Design the cutting blade of a ratcheting pipe cutter, 60,000 a year, for plastic pipe of 16 to 42.2 mm. Positions are from its pivot, a 6.94 mm bolt, with the blade open and x towards the handles. It swings 85.5° anticlockwise in a slot 3.1 mm wide. The pipe lies against a rear wall from (-6, -26) to (-12, -44) and a floor that runs on to (-31, -47). A drive pawl pushes upward at 46 mm radius with up to 2,550 N; each squeeze moves its nose from -15° to about -4°. A holding pawl hooks under the rim at 8° and takes 2,500 N. Open, the blade rests on a 5.9 mm pin at (9, -25); shut, it meets a boss 13 to 17 mm from the pivot. A return spring's hook bears on it 11 mm out. With the bolt drawn, it must lift out of the closed body. Sites are damp.

Damp sites and a keen edge call for a hardenable stainless steel, 420. It is stamped from 3 mm strip with shaved teeth, hardened, then ground to 2.8 mm, which leaves 0.3 mm in the slot.

The edge is a 160° V with its point 33.7 mm from the pivot, so the wall is pierced at or near the point before the two edges slice. The edge is ground to 22° included, with a slimmer 6.4° bevel behind it.

The drive pawl's nose sweeps 11°. From a held blade it needs about 2° to reach the next tooth, so it feeds about 9°, and with a 7° pitch the holding pawl drops in with about 2° to spare. Thirteen teeth cover the swing, with a shallow notch ahead of them that holds the first squeeze; after the last tooth the rim is smooth. Tips lie at 47.6 mm radius, and gullets of 1 mm radius spread the stress at the roots.

One blunt shoulder near the hub serves both the shut stop and the spring's hook. The bay beside it is open, so the blade can leave the closed body. The tail below the bay crosses the jaw's rear corner while the blade is open, so its upper edge is cut back to pass a seated 16 mm pipe with 0.4 mm to spare. An edge 1 mm further out would overlap that pipe by 0.6 mm, and keep any pipe under about 24 mm off the wall or floor until the first squeeze draws it back.

The part in CadQuery (millimetres):

```python
"""Blade."""

from math import cos, radians, sin, tan
import cadquery as cq

def polar(radius, angle, centre=(0, 0)):
    return centre[0] + radius * cos(radians(angle)), centre[1] + radius * sin(radians(angle))


def turned(point, angle, origin=(0, 0)):
    x, y = polar(point[1], angle + 90, polar(point[0], angle, origin))
    return (x, y, *point[2:])


STOP_AT = (9, -25)
SHOULDER = -128
PIVOT_D = 7
PIN_D = 6
BLADE_T, BEVEL, EDGE_BEVEL, EDGE_T, EDGE_TIP = 2.8, 3.2, 11, 0.5, 0.06
CUTTING_EDGE = [(-64.6, 18.3), (-33.7, -0.2), (-11.7, -4.4)]  # the tip is rounded, to stay inside the shut jaw
TEETH, PITCH, FIRST_TOOTH, TIP_R, ROOT_R, ROOT_ROUND, LAND = 13, 7, -4, 47.6, 44.7, 0.6, 1.8  # the last tooth shuts the blade
GULLET_R, GULLET_ROUND = 44.3, 1  # a full round under each flank, a little deeper than the pawls seat
RIM_R, NOTCH_R, TAIL_END = 47.4, 45.6, -107.7  # a shallow notch before the first tooth holds the first stroke, and the rim after the last is smooth
TEARDROP = [(-31.7, 21.4, 4.2), (-31.2, 7, 2), (-21.5, 14, 6), (-23.5, 21.4, 4)]
EYE_AT, EYE_D = (-3.6, 19), 6


def profile(corners):
    """A closed outline through (x, y, radius) corners, each rounded to its radius."""
    points = [cq.Vector(x, y) for x, y, _ in corners]
    outline = cq.Workplane("XY")
    for i, (_, _, radius) in enumerate(corners):
        corner = points[i]
        back = (points[i - 1] - corner).normalized()
        ahead = (points(i + 1) if callable(points) else points[(i + 1) % len(points)]) - corner
        ahead = ahead.normalized()
        half = back.getAngle(ahead) / 2
        start = corner + back * (radius / tan(half))
        middle = corner + (back + ahead).normalized() * (radius / sin(half) - radius)
        end = corner + ahead * (radius / tan(half))
        outline = outline.lineTo(start.x, start.y) if i else outline.moveTo(start.x, start.y)
        outline = outline.threePointArc((middle.x, middle.y), (end.x, end.y))
    return outline.close()


def blade_teeth():
    """From the tail's end to the sector's rear corner."""
    notch = FIRST_TOOTH + PITCH
    rim = [(*polar(RIM_R + 0.1, notch + 8), 2), (*polar(RIM_R + 0.1, notch), 0.4), (*polar(NOTCH_R, notch), ROOT_ROUND), (*polar(NOTCH_R, notch - 1.7), 1), (*polar(RIM_R, notch - 4), 2)]
    for k in range(TEETH):
        a = FIRST_TOOTH - k * PITCH
        rim += [(*polar(TIP_R if k else RIM_R, a), 0.5), (*polar(GULLET_R, a), GULLET_ROUND), (*polar(GULLET_R, a - LAND), GULLET_ROUND)]
    return [(*polar(TIP_R, TAIL_END), 0.6), (*polar(ROOT_R + 0.2, TAIL_END + 7.7), 30)] + rim[::-1]


def blade_outline():
    """The bay between shoulder and tail is open, so that the blade comes out of the shut body once its pivot is drawn."""
    tip, point, _ = CUTTING_EDGE
    back = [(8, 31.8, 25), (-44.3, 36, 2), (-45.5, 35.6, 3), (-59.3, 36.5, 16.5), (*tip, 2), (*point, 0.5), (-9.6, -4.8, 0.8)]
    hub = [(-11.5, -10.6, 1), (*polar(16, SHOULDER), 0.6), (*polar(9, SHOULDER), 1), (3, -13, 8), (10.2, -3.5, 2), turned((PIN_D / 2, 23, 3), -20, STOP_AT)]
    return back + hub + [turned((PIN_D / 2, -2.5, 8), -20, STOP_AT), (2.8, -35.3, 20), (-7, -37.3, 5)] + blade_teeth()  # the tail's upper edge clears a seated 16 mm pipe


blade = (
    profile(blade_outline()).extrude(BLADE_T / 2, both=True)
    .cut(profile(TEARDROP).extrude(BLADE_T, both=True))
    .cut(cq.Workplane("XY").circle(PIVOT_D / 2).extrude(BLADE_T, both=True))
    .cut(cq.Workplane("XY").center(*EYE_AT).circle(EYE_D / 2).extrude(BLADE_T, both=True))
)

tip, point, heel = (cq.Vector(*p) for p in CUTTING_EDGE)
for start, end in ((point, tip + (tip - point) * 0.3), (heel, point + (point - heel) * 0.3)):
    along = (end - start).normalized()
    plane = cq.Plane(origin=start, xDir=along.cross(cq.Vector(0, 0, 1)), normal=along)
    for z, angle in ((EDGE_T / 2, BEVEL), (EDGE_TIP / 2, EDGE_BEVEL)):
        for side in (1, -1):
            corners = [(x, side * (z + rise * tan(radians(angle)))) for x, rise in ((-0.1, -0.1), (25, 25), (-0.1, 25))]
            blade = blade.cut(cq.Workplane(plane).polyline(corners).close().extrude((end - start).Length))

result = blade
```
